A mooring eye on an underwater vehicle is a U-bolt of 20 mm stainless 316 rod. Its two legs stand on a plate, and each needs a foot there.

Datum: the plate's top face, on the leg's axis.
- The legs are 90 mm apart and pass through 21 mm holes in the plate, which is 50 mm wide and 20 mm thick. M20 nuts pull them down from below.
- The thread starts 8 mm under the datum. The bend starts 51 mm above it.
- The skin round the eye has an elliptical opening, 152 by 54 mm, centred between the legs.
- A line pulls 2 kN in any direction, 86 mm above the datum. The foot must keep a side pull from bending the thread.
- Sea water, for years. The plate is aluminium 5052, welded to a frame that carries zinc anodes.
- 40 a year.

Each leg takes half of a side pull, 1 kN at 86 mm, so 86 N m at the plate. If a second nut, 18 mm high, held the leg from above, the thread's 16.9 mm core would see 68 N m at the nut's top: 143 MPa, about twice what the plain rod sees over a taller foot. So the foot is a solid collar, welded to the plain rod.

It is 36 mm across at the plate, which leaves 7 mm of plate on each side and passes the skin's opening. Above 12 mm it tapers to 26 mm at a height of 28. There the rod bends with a lever of only 58 mm: 58 N m on a 20 mm section is 74 MPa. The narrow top leaves a ledge about 3 mm wide round the rod for the weld.

The bore is 20.2 mm, to slide over the rod. It is 316 like the rod, so the two weld well and do not corrode each other. The aluminium plate would corrode against them, but the zinc anodes on its frame go first; they must be renewed before they are used up. Turned, drilled and parted off from bar.

CAD program (FreeCAD, mm):

```python
"""Eye foot."""

import FreeCAD as App
import Part
from FreeCAD import Vector

EYE_ROD = 20
EYE_FOOT_D = 36
EYE_FOOT_TOP = 26
EYE_FOOT_H = 28
EYE_SEAT = 16

seat_z = EYE_SEAT - 4

foot = Part.makeCylinder(EYE_FOOT_D / 2, seat_z)
taper = Part.makeCone(EYE_FOOT_D / 2, EYE_FOOT_TOP / 2, EYE_FOOT_H - seat_z, Vector(0, 0, seat_z))
bore = Part.makeCylinder(EYE_ROD / 2 + 0.1, EYE_FOOT_H + 2, Vector(0, 0, -1))

result = foot.fuse(taper).cut(bore).removeSplitter()
Part.show(result)
```
